A bypass knob on the rear of a switch box may be turned only after the electronics have been warned. This part must block the knob while fitted, and release a microswitch as it comes off.

Datum: x from the knob's axis, y outward from the wall's face, z up from under the box (mm).
- Knob: axis z 82. Its disc is 36 across and reaches y 9; its upright grip, 10 wide and 34 long, reaches y 31.5 and turns 90°.
- Wall: M4 thread at x 0, z 31, for a captive screw whose collar presses into a 6.4 hole.
- Wall slot: 13 wide, z 14.6 to 17.8. Behind it, the end of a switch lever, z 13 to 17.4, must be held at y −12.
- Room: x −45 to +27, z up to 125, y up to 30.
- Taken off and refitted by bare hands. 3,000 a year.

One piece of sheet can do both jobs, so they can't get out of step. I punch it from 1.2 mm galvanised steel, make three bends and tumble it, because bare hands hold it.

The foot lies on the wall under the single captive screw. Below it a tongue, 12 mm wide, goes through the wall's slot and ends at y −12, where it keeps the lever pressed. In its slot the tongue also stops the bracket from turning about its one screw.

Above the foot the sheet steps out to y 16, clear of the knob's disc, and rises as a guard 44 mm wide. The grip stands through a slot 11.5 × 37 mm, with 0.75 mm at each side, so it can turn only a few degrees.

The grip sticks out through the guard, so the bracket has to come straight off before the knob can turn, and that draws the tongue from the lever.

The model, in OpenSCAD:

```openscad
// Interlock bracket.

$fn = 96;

T = 1.2;  // all sheet
BEND_R = 1.2;
BEND = T + BEND_R;
FERRULE_D = 6.4;
SWITCH_AT = [48, 82];
KNOB_D = 36;
GRIP_W = 10;
GUARD_W = 44;
GUARD_D = 16;
LOCK_Z = 31;
TONGUE_Z = 15;
TONGUE_W = 12;
TONGUE_L = 12;

step = LOCK_Z + 14;
top = SWITCH_AT[1] + KNOB_D / 2 + 8 - T;
eps = 0.01;

// quarter bend about c, from angle a to angle b
function bend(c, r, a, b) =
    let (n = $fn / 4)
    [for (i = [0:n]) c + r * [cos(a + (b - a) * i / n), sin(a + (b - a) * i / n)]];

// side profile in Y and Z, extruded to a width centred on X
module sheet(width, points) {
    rotate([90, 0, 90])
        linear_extrude(height = width, center = true)
            polygon(points);
}

module guard() {
    lower = [BEND, step - BEND];
    upper = [GUARD_D - BEND, step + BEND_R];
    sheet(GUARD_W, concat(
        [[0, TONGUE_Z + BEND]],
        bend(lower, BEND, 180, 90),
        bend(upper, BEND_R, 270, 360),
        [[GUARD_D - T, top], [GUARD_D, top]],
        bend(upper, BEND, 360, 270),
        bend(lower, BEND_R, 90, 180),
        [[T, TONGUE_Z + BEND]]
    ));
}

// the tongue runs up into the foot
module tongue() {
    centre = [-BEND_R, TONGUE_Z + BEND];
    sheet(TONGUE_W, concat(
        [[-TONGUE_L, TONGUE_Z]],
        bend(centre, BEND, 270, 360),
        [[T, LOCK_Z], [0, LOCK_Z]],
        bend(centre, BEND_R, 360, 270),
        [[-TONGUE_L, TONGUE_Z + T]]
    ));
}

module ferrule_hole() {
    translate([0, T / 2, LOCK_Z])
        rotate([90, 0, 0])
            cylinder(d = FERRULE_D, h = T + 2 * eps, center = true);
}

module grip_window() {
    translate([0, GUARD_D - T / 2, SWITCH_AT[1]])
        cube([GRIP_W + 1.5, T + 2 * eps, KNOB_D + 1], center = true);
}

difference() {
    union() {
        guard();
        tongue();
    }
    ferrule_hole();
    grip_window();
}
```
